Design the moving carriage of a small screw-driven slide.

- Datum: the screw's axis, and the carriage's front face, which looks away from the motor.
- Drive: a knurled brass M3 nut, 4.5 mm across and 4 mm long, on the axis. The screw is 2.9 mm across.
- Guides: two fixed steel rods, 2.97 mm across, 3.5 mm below the axis and 5.1 mm to each side.
- Load: a flat face with a 3.1 mm hole, 5 mm deep, facing the front, 11 mm above the axis. It pushes or pulls 2 N along the travel.
- Below: screw ends reach up to 7.75 mm under the axis.
- Ends: 44.7 mm between the stops; 30 mm of travel is needed.
- Room: 22 mm wide, up to 19 mm above the axis.
- Light grease, 0 to 55 °C, 200,000 a year.

The load acts 11 mm above the screw, so it tips the carriage with 22 N mm. The rods must take that, not the short nut. Running slots over the full 7 mm length turns it into a pair of 3.1 N forces.

Acetal slides well on steel and can be moulded round the knurled nut, which keys it.

- The slots are 3.08 mm high, 0.11 mm more than the rods, and have no draft, so they bear along their whole length.
- They open to the sides and have 0.21 mm of sideways play, so the rod spacing can't pinch the web.
- A 4 mm wide arm joins the body to a 19 × 8 × 2.5 mm paddle, the load's flat seat. A 3 mm radius blends it in.
- The peg, 3 mm across and 4.5 mm long, only places the load; for a pull, the load must clip behind the paddle.
- A pocket from below, 3.5 mm deep, thins the web under the nut.
- The underside, 7.5 mm below the axis, clears the screw ends.

CAD program (CadQuery, mm):

```python
"""Slider."""

import cadquery as cq

AXIS_Z = 10.5
ROD_Y = 5.1
ROD_Z = 7
SLIDER_L = 7
SLIDER_W = 15
SLIDER_H = 11
SLIDER_TOP = 3.5
SHOULDER_R, SLOT_W, DRAFT = 2, 3.08, 0.5
SLOT_RELIEF = 0.05  # the slots run this far past the rods, so that the web between them can't pinch
ARM_W, ARM_H, ARM_R = 4, 3.5, 3
PADDLE_W, PADDLE_H, PADDLE_T, PADDLE_R, EDGE_R = 19, 8, 2.5, 1.5, 0.4
DISH_R, DISH_DEPTH = 5.5, 1.2
PEG_D, PEG_L, PEG_Y = 3, 4.5, 11
CORE_W, CORE_DEPTH = 3, 3.5
NUT_D = 4.5
NUT_L = 4
NUT_Z = 1
NUT_MOUTH_D = 3.4


def knurl():
    """The nut's outline, which keys it in the slider."""
    return (
        cq.Sketch()
        .circle(NUT_D / 2)
        .parray(NUT_D / 2, 0, 360, 16)
        .rect(0.35, 0.35, angle=45, mode="s")
        .reset()
    )


paddle_y = SLIDER_TOP + ARM_H
body = (
    cq.Workplane("XY", origin=(0, SLIDER_TOP - SLIDER_H / 2, 0))
    .placeSketch(cq.Sketch().rect(SLIDER_W, SLIDER_H).vertices(">Y").fillet(SHOULDER_R).reset())
    .extrude(SLIDER_L, taper=DRAFT)
)

# seats without draft, so that the rods take the arm's moment before the nut cocks
slots = (
    cq.Workplane("XY")
    .pushPoints([(side * SLIDER_W / 2, ROD_Z - AXIS_Z) for side in (1, -1)])
    .slot2D(SLIDER_W - 2 * (ROD_Y - SLOT_RELIEF) + SLOT_W, SLOT_W)
    .extrude(SLIDER_L)
)

paddle = (
    cq.Workplane("XY", origin=(0, paddle_y + PADDLE_H / 2, 0))
    .placeSketch(cq.Sketch().rect(PADDLE_W, PADDLE_H).vertices().fillet(PADDLE_R).reset())
    .extrude(PADDLE_T, taper=DRAFT)
    .faces(">Z")
    .edges()
    .fillet(EDGE_R)
)

# arm, blended into the body's top
blend = (
    cq.Workplane("YZ")
    .center(SLIDER_TOP - 0.1 + PADDLE_H / 2, PADDLE_T + PADDLE_H / 2)
    .rect(PADDLE_H, PADDLE_H)
    .extrude(ARM_W, both=True)
    .edges("|X")
    .fillet(ARM_R)
)
arm = (
    cq.Workplane("XY")
    .center(0, SLIDER_TOP + ARM_H / 2)
    .rect(ARM_W, ARM_H + 1)
    .extrude(PADDLE_T + ARM_R, taper=DRAFT)
    .cut(blend)
)

# half-round dish in the paddle's back
dish = (
    cq.Workplane("XY", origin=(0, paddle_y + PADDLE_H, PADDLE_T))
    .slot2D(2 + 2 * DISH_R, 2 * DISH_R, 90)
    .extrude(-DISH_DEPTH, taper=10)
)

peg = cq.Workplane("XY").center(0, PEG_Y).circle(PEG_D / 2).extrude(-PEG_L, taper=DRAFT)

# the web between the rods is cored from below
core = (
    cq.Workplane("XZ", origin=(0, SLIDER_TOP - SLIDER_H, SLIDER_L / 2))
    .placeSketch(cq.Sketch().rect(CORE_W, CORE_W).vertices().fillet(0.8).reset())
    .extrude(-CORE_DEPTH, taper=1)
)

mouth = cq.Workplane("XY").circle(NUT_MOUTH_D / 2).extrude(SLIDER_L)
nut = cq.Workplane("XY", origin=(0, 0, NUT_Z)).placeSketch(knurl()).extrude(NUT_L)

result = (
    body.cut(slots)
    .union(paddle)
    .union(arm)
    .cut(dish)
    .union(peg)
    .cut(core)
    .cut(mouth)
    .cut(nut)
)
```
